At the back of a robot's turning column, the cable hose comes up through a slot in a 15 mm plate, and this part keeps splashes and stone chips off it. Measure from the turning axis and the plate's top. The plate ends in a flat edge 316 mm behind the axis, with three M5 threads 7.5 mm below the top, at 20 mm to the right and 45 and 110 mm to the left. The slot is 54 mm wide, centred 65 mm to the right, and runs forward from that edge. It enters the column through a gap 47 mm high. The hose is slid in along the slot and comes up at its inner end, inside the column. The rear 50 mm of the slot are open to the cell below. The column's wall meets the plate 244 mm behind the axis at the right of the slot and 231 mm behind it at 123 mm left, and leans forward as it rises, to about 207 mm behind the axis at 94 mm up. The part must come off from behind to lay the hose. 800 a year.

I make a hood from one piece of 2 mm S235: a roof with its back and both sides folded down, three bends in all. Laser cutting and bending need no special tool, and the corners need no weld.

The hood is 94 mm high, and its roof clears the 47 mm gap by 45 mm. The hose comes up inside the column and needs none of that room, so a lower hood would do as well. Its right side stands on solid plate 1 mm outside the slot. It's 218 mm wide because the screws lie to the left of the slot, and the back has to reach all three.

That back runs 14 mm below the plate's top as an apron over the edge. The screws go through it from behind, so the hood pulls straight off. The front edges of the sides are cut on a slant to follow the leaning wall. Paint protects the steel.

The hood alone doesn't keep splashes and chips out of the column. Its rear corners are open by 5 mm, its roof ends 9 mm short of the wall, and the slot under it is open from below, 54 mm wide and 50 mm long. So I add a block of closed-cell EPDM foam, 60 mm wide, 65 mm high and 100 mm long. It is pressed in from behind once the hose is laid, flush with the plate's edge and underside, and fills both the slot and the gap in the wall. It's 6 mm wider than the slot and 3 mm higher than plate and gap together, so it also sits tight under the gap's top, where water runs down the wall. The hood's back then keeps it there, and with the hood off it pulls out from behind. The block is bought cut to size; the model shows the hood only.

The model, in FreeCAD:

```python
"""Slot cover."""

import FreeCAD as App
import Part
from FreeCAD import Vector

CLEAR = {3: 3.4, 4: 4.5, 5: 5.5, 6: 6.6, 8: 9, 10: 11, 12: 13.5, 16: 17.5, 20: 22}
PLATE_Z = 500
PLATE_TOP = 515
COVER_X, COVER_Y, COVER_HIGH, COVER_THICK, COVER_APRON = (-318, -216), (-95, 123), 94, 2, 14
COVER_SIDES = (((-246, 0), (-235, 65)), ((-233, 0), (-218, 80)))  # their front edges follow the column's wall
COVER_HOLES = tuple((y, (PLATE_Z + PLATE_TOP) / 2) for y in (-20, 45, 110))


def round_top_sides(box, radius):
    """Rounds the two top edges that run along x."""
    top = box.BoundBox.ZMax
    edges = [e for e in box.Edges if abs(e.CenterOfMass.z - top) < 1e-4 and e.BoundBox.YLength < 1e-3]
    return box.makeFillet(radius, edges)


def round_top_back(box, radius):
    """Rounds the top edge at the low x side."""
    back, top = box.BoundBox.XMin, box.BoundBox.ZMax
    edges = [e for e in box.Edges if abs(e.CenterOfMass.z - top) < 1e-4 and abs(e.CenterOfMass.x - back) < 1e-4]
    return box.makeFillet(radius, edges)


def make_slot_cover():
    """Closes the harness slot at the back of the column plate, and keeps in the foam block that fills it."""
    (back, front), (right, left), t, high = COVER_X, COVER_Y, COVER_THICK, COVER_HIGH

    # top and sides
    length, width = front - back - 3 * t, left - right
    outside = Part.makeBox(length, width, high, Vector(back + 3 * t, right, 0))
    inside = Part.makeBox(length, width - 2 * t, high - t, Vector(back + 3 * t, right + t, 0))
    cover = round_top_sides(outside, 2 * t).cut(round_top_sides(inside, t))
    for y, edge in zip((right + t + 1, left + 1), COVER_SIDES):
        corners = (*edge, (front, high - 4 * t), (front + 1, high - 4 * t), (front + 1, 0))
        points = [Vector(x, y, z) for x, z in corners]
        profile = Part.Face(Part.makePolygon(points + points[:1]))
        cover = cover.cut(profile.extrude(Vector(0, -t - 2, 0)))

    # back and apron
    y, width = right + 2.5 * t, left - right - 5 * t
    outside = Part.makeBox(3 * t, width, high + COVER_APRON, Vector(back, y, -COVER_APRON))
    inside = Part.makeBox(2 * t, width, high - t + COVER_APRON, Vector(back + t, y, -COVER_APRON))
    wall = round_top_back(outside, 2 * t).cut(round_top_back(inside, t))
    cover = cover.fuse(wall).removeSplitter()

    holes = [
        Part.makeCylinder(CLEAR[5] / 2, t + 1, Vector(back - 0.5, y, z - PLATE_TOP), Vector(1, 0, 0))
        for y, z in COVER_HOLES
    ]
    return cover.cut(holes)


result = make_slot_cover()
Part.show(result)
```
